- Fixed axle for the rotor of a small gear motor, 600 to 720 rpm, greased once for life. 500,000 a year.
- Heights run from the cover's outer face toward the cup's floor.
- Cover: 0.8 mm thick, 2.1 mm hole, lowered over the pin last. The customer's bracket lies 0.8 mm outside it.
- Rotor: nylon, 2.1 mm bore, from 1.3 to 17.3 mm. Its magnet runs 0.4 mm from the steel claws.
- PTFE washers, 5 by 2.2 by 0.3 mm, lie at both ends of the rotor. The upper one needs a stop at 17.8 mm.
- Cup floor: steel, faces at 18.6 and 19.4 mm, 2 mm hole, flat over 4.66 mm inside and 4 mm outside. A label lies across it at 20 mm.
- Worst side load, with the output shaft blocked: 3.9 N from the rotor's pinion, at 1.9 mm.
- The pin must stay square in the floor without adjustment.

The floor is only 0.8 mm thick, too thin to hold a long pin square by its hole alone. A 3.6 mm collar therefore sits on the inside, and the tail is staked outside into a 3 mm head, which clamps the sheet between them. The head is 0.4 mm high and stays 0.2 mm under the label. The collar's other face is the washer's stop.

The shank is 2 mm, which leaves 0.1 mm of play in the rotor and in the cover. If the cover gave no support, the floor end would see 3.9 × 16.7/0.785 = 83 MPa, which is low for steel.

The tip's 0.5 mm chamfer finds the cover's hole. It lies wholly outside the cover, so the full diameter fills the hole, and it clears the bracket by 0.3 mm.

Cold heading forms the collar from wire without cutting. The running length is case-hardened and ground against wear; the tail stays soft for staking.

CAD program (OpenSCAD, mm):

```openscad
// Centre pin. z = 0 is the cover's outer face; the head is staked over the cup's dimple.

$fn = 96;

SHEET = 0.8;
CAN_H = 20.8;
JOGGLE = 0.8;  // from the cup's rim up to the cover's outer face
DIMPLE_H = 0.6;
SHAFT_OUT = 16;
BUSH_H = 4.5;
PIN_D = 2;
CENTRE_LEAD = 0.5;
COLLAR_D = 3.6;
COLLAR_H = 0.8;
HEAD_D = 3;
HEAD_H = 0.4;
Z_COVER = SHAFT_OUT + BUSH_H;
Z_RIM = Z_COVER - JOGGLE;
Z_TOP = Z_RIM + CAN_H;
Z_FLOOR = Z_TOP - SHEET;
Z_COLLAR = Z_FLOOR - DIMPLE_H - COLLAR_H;

collar = Z_COLLAR - Z_COVER;
head = collar + COLLAR_H + SHEET;

module pin() {
    rotate_extrude()
        polygon([
            [0, -CENTRE_LEAD],
            [PIN_D / 2 - CENTRE_LEAD, -CENTRE_LEAD],
            [PIN_D / 2, 0],
            [PIN_D / 2, collar],
            [COLLAR_D / 2, collar],
            [COLLAR_D / 2, collar + COLLAR_H],
            [PIN_D / 2, collar + COLLAR_H],
            [PIN_D / 2, head],
            [HEAD_D / 2, head],
            [HEAD_D / 2, head + HEAD_H],
            [0, head + HEAD_H]
        ]);
}

pin();
```
